A robot's wrist sits in a fork, and its cables run along the outside of one cheek in a 14 mm braided sleeve. The sleeve needs covering and holding there. At both ends it goes off into free loops that bend whenever the forearm rolls or the wrist swings, and they must not drag it along.

Measure back from the wrist axis along the cheek's centreline. The cheek is flat and 30 mm wide, and from 79 mm on it widens to 42 mm. Three holes for 2.9 mm tapping screws lie at 19 and 71 mm, 10.5 mm to one side, and at 45 mm, 10.5 mm to the other. The screws come from inside the fork and stand 6 mm out of the cheek. A sensor lead comes through at 65 mm. Two M3 socket screws at 84.5 mm, 15.5 mm either side, must stay reachable with the duct on. One duct.

The sleeve needs a cover along the cheek and a firm hold at both ends. I use a straight PETG channel 96 mm long, from 3 to 99 mm behind the wrist axis. Apart from small cut-outs its section stays the same, so it prints standing on end without supports.

The channel is 14.6 mm wide and open toward the cheek, so the sleeve is laid in from the side and the sensor lead can join it anywhere. Outside, the section is 30 mm wide at the cheek and slopes in to 10 mm at a height of 16 mm, which leaves no square edges to catch the loops.

A pair of tie slots lies 4 mm from each end. The ties there keep the pull of each loop out of the duct. The screws cut their own thread in 2.4 mm holes in the thick flanks, so no inserts are needed. Two notches in the edges let a key down to the M3 screws.

The part in build123d (millimetres):

```python
"""Cable duct.

The origin lies on the elbow axis, with x along the forearm; the wrist axis is at x = 163.
The cheek's outer face is at z = -38, and the duct stands out from it toward -z.
"""

from dataclasses import dataclass
from build123d import *

DECK = 100                                # floor to the top of the base
SHOULDER_X, SHOULDER_Z = -13, 191         # from the foot of the base axis
UPPER_ARM = 129
ARM_TILT, FOREARM_TILT = -1, 137          # from level
FORK_ROLL = -79
NEMA_HOLES = 31
END_CAP = 8
CLEAR = {3: 3.4, 4: 4.5}
HEAD_ROOM = {3: 6.2, 4: 8.2}
PRINTED_PILOT = 2.4                       # for 2.9 screws in PETG
SLEEVE_D = 14
TIE_W = 2.5
TIE_GRIP = 6
TIE_BUMP = 3
WRIST_MOTOR_X = 63
WRIST_MOTOR_Z = 15
CHEEK_R = 15
PLAIN_CHEEK = (-38, -29)
DUCT_X0 = 64
DUCT_X1 = 160
DUCT_H = 16
ALONG_X = Rot(0, 90, 0)
FLIP = Rot(180, 0, 0)
TABLE = Pos(0, 0, DECK)
TURRET = TABLE * Pos(SHOULDER_X, 0, SHOULDER_Z) * Rot(90, 0, 0)
ARM = TURRET * Rot(0, 0, ARM_TILT)
ELBOW_IN_ARM = Pos(UPPER_ARM, 0) * Rot(0, 0, FOREARM_TILT - ARM_TILT)
ELBOW = ARM * ELBOW_IN_ARM
FORK = ELBOW * Rot(FORK_ROLL, 0, 0)
WRIST_MOTOR = Pos(WRIST_MOTOR_X, 0, WRIST_MOTOR_Z) * Rot(0, 0, -90)
DUCT_TIES = [Pos(x, 0, PLAIN_CHEEK[0] - SLEEVE_D / 2) * ALONG_X * Rot(0, 0, -90) for x in (DUCT_X0 + 4, DUCT_X1 - 4)]


def grid(dx, dy, at=Location()):
    return [at * Pos(sx * dx / 2, sy * dy / 2) for sx, sy in ((1, 1), (-1, 1), (-1, -1), (1, -1))]


def copies(name, count):
    return [f"{name}-{k + 1}" for k in range(count)]


@dataclass
class Fixing:
    """Like screws. Each place lies where the thread's hold begins, with z toward the head; the head bears grip above it.

    Set screws, and screws without a lock nut that go into metal, are put in with a thread locker that is safe on plastics.
    """

    name: str
    standard: str
    d: float
    length: float
    grip: float
    frame: Location
    places: list
    washer: bool = False      # under the head, within the grip

    def names(self, part="screw"):
        return copies(f"{self.name} {part}", len(self.places))

    def bought(self):
        return f"{self.standard} {'M' * self.standard.startswith('ISO')}{self.d:g}x{self.length:g}"


CHEEK_TIE_FIX = Fixing("Cheek tie", "ISO4762", 3, 40, 36.5, FORK, grid(NEMA_HOLES, NEMA_HOLES, WRIST_MOTOR * Pos(0, 0, -END_CAP) * FLIP)[2:])
DUCT_FIX = Fixing("Duct", "TAPPING", 2.9, 9.5, 3.5, FORK, [Pos(x, y, PLAIN_CHEEK[0]) for x, y in ((92, -10.5), (144, -10.5), (118, 10.5))])


def peg(d, z0, z1, mode=Mode.ADD):
    with Locations((0, 0, (z0 + z1) / 2)):
        Cylinder(d / 2, abs(z1 - z0), mode=mode)


def bore(d, z0, z1):
    peg(d, z0, z1, Mode.SUBTRACT)


def prism(sketch, z0, z1, at=Location(), mode=Mode.ADD):
    """A sketch in XY, raised from z0 to z1."""
    extrude(at * Pos(0, 0, z0) * sketch, amount=z1 - z0, dir=Plane(at).z_dir, mode=mode)


def screw_holes(fix, sink=0, places=None):
    """Clearance holes, with room for the head sink deep."""
    with Locations(places or fix.places):
        bore(CLEAR[round(fix.d)], -1, fix.grip + 0.5)
        if sink:
            bore(HEAD_ROOM[round(fix.d)], fix.grip, fix.grip + sink)


def pilot_holes(fix, spare=1):
    with Locations(fix.places):
        bore(PRINTED_PILOT, 0, fix.grip - fix.length - spare)


def tie_slots(*places, half=SLEEVE_D / 2 + 0.3):
    """Two slots for a cable tie, with a rounded bridge between them."""
    top, side = TIE_GRIP + TIE_BUMP, TIE_W / 2 + 0.35
    with BuildSketch() as slots:
        Rectangle(2 * half, top + 5, align=(Align.CENTER, Align.MIN))
        Rectangle(2 * TIE_BUMP, TIE_GRIP, align=(Align.CENTER, Align.MIN), mode=Mode.SUBTRACT)
        with Locations((0, TIE_GRIP)):
            Circle(TIE_BUMP, mode=Mode.SUBTRACT)
    for at in places:
        prism(slots.sketch, -side, side, at, Mode.SUBTRACT)


with BuildPart() as duct:
    with BuildSketch(Plane.YZ.offset(DUCT_X0)):
        with Locations((0, PLAIN_CHEEK[0])):
            Polygon((-CHEEK_R, 0), (-CHEEK_R, -5), (-5, -DUCT_H), (5, -DUCT_H), (CHEEK_R, -5), (CHEEK_R, 0), align=None)
            with Locations((0, -SLEEVE_D / 4)):
                Rectangle(SLEEVE_D + 0.6, SLEEVE_D / 2, mode=Mode.SUBTRACT)
            with Locations((0, -SLEEVE_D / 2)):
                Circle(SLEEVE_D / 2 + 0.3, mode=Mode.SUBTRACT)
    extrude(amount=DUCT_X1 - DUCT_X0)
    tie_slots(*DUCT_TIES)
    pilot_holes(DUCT_FIX, spare=0.8)
    screw_holes(CHEEK_TIE_FIX, 25)

result = duct.part
```
